A talking toy has its microphone and its loudspeaker in the same closed plastic box. We need something that holds the microphone, lets it hear outward, and keeps the speaker's sound and the box's rattle away from it.

The microphone is a can 6 mm in diameter and 2.7 mm long, and its leads leave at the back. Take the inside face of the box's wall as datum. The wall is 2 mm thick and has a 5 mm hole, split across the middle: the box's two halves close on your part. Inside there is room for 8.8 mm in diameter, and the circuit board starts 7.5 mm from the wall. Outside, cloth with a 3 mm hole lies close to the wall. The part must stay in place while the box is still open. Nobody should need glue. One per toy, 30,000 a year.

Holding, sealing and damping can all come from one soft piece, so I mould it in silicone, shaped like a grommet.

The neck is 5.4 mm across in a 5 mm hole. As the halves close, they squeeze it by 0.4 mm and seal the box. A shoulder of 8.4 mm inside and a lip of 7.2 mm outside trap the 2 mm wall between them, so the boot sits in the lower half's notch before the upper half goes on. The lip is only 0.8 mm thick because of the cloth.

The microphone goes into a 5.6 mm bore, which grips its 6 mm can without glue. It stops on a step 1.4 mm from the datum, and the boot reaches 4.5 mm, so it covers the can's whole length. No part of the can touches hard plastic.

A 2 mm channel leads the sound in from outside. The mould parts at the shoulder; the lip is an undercut, but silicone is soft enough to strip out.

The part in CadQuery (millimetres):

```python
"""Microphone boot. Along z, from the wall's inside; it sits in the wall like a grommet."""

import cadquery as cq

CORE_WALL = 2
MIC_D = 6
MIC_SEAT = 1.4
BOOT_GRIP = 0.4
BOOT_NECK_D, BOOT_D, BOOT_LIP_D, BOOT_LIP_T, BOOT_L, SOUND_D = 5.4, 8.4, 7.2, 0.8, 4.5, 2

out = -CORE_WALL - BOOT_LIP_T
result = (
    cq.Workplane("XY", origin=(0, 0, out))
    .circle(BOOT_LIP_D / 2).extrude(BOOT_LIP_T)
    .union(cq.Workplane("XY", origin=(0, 0, -CORE_WALL)).circle(BOOT_NECK_D / 2).extrude(CORE_WALL))
    .union(cq.Workplane("XY").circle(BOOT_D / 2).extrude(BOOT_L))
    .cut(cq.Workplane("XY", origin=(0, 0, MIC_SEAT)).circle((MIC_D - BOOT_GRIP) / 2).extrude(BOOT_L - MIC_SEAT))
    .cut(cq.Workplane("XY", origin=(0, 0, out)).circle(SOUND_D / 2).extrude(BOOT_L - out))
)
```
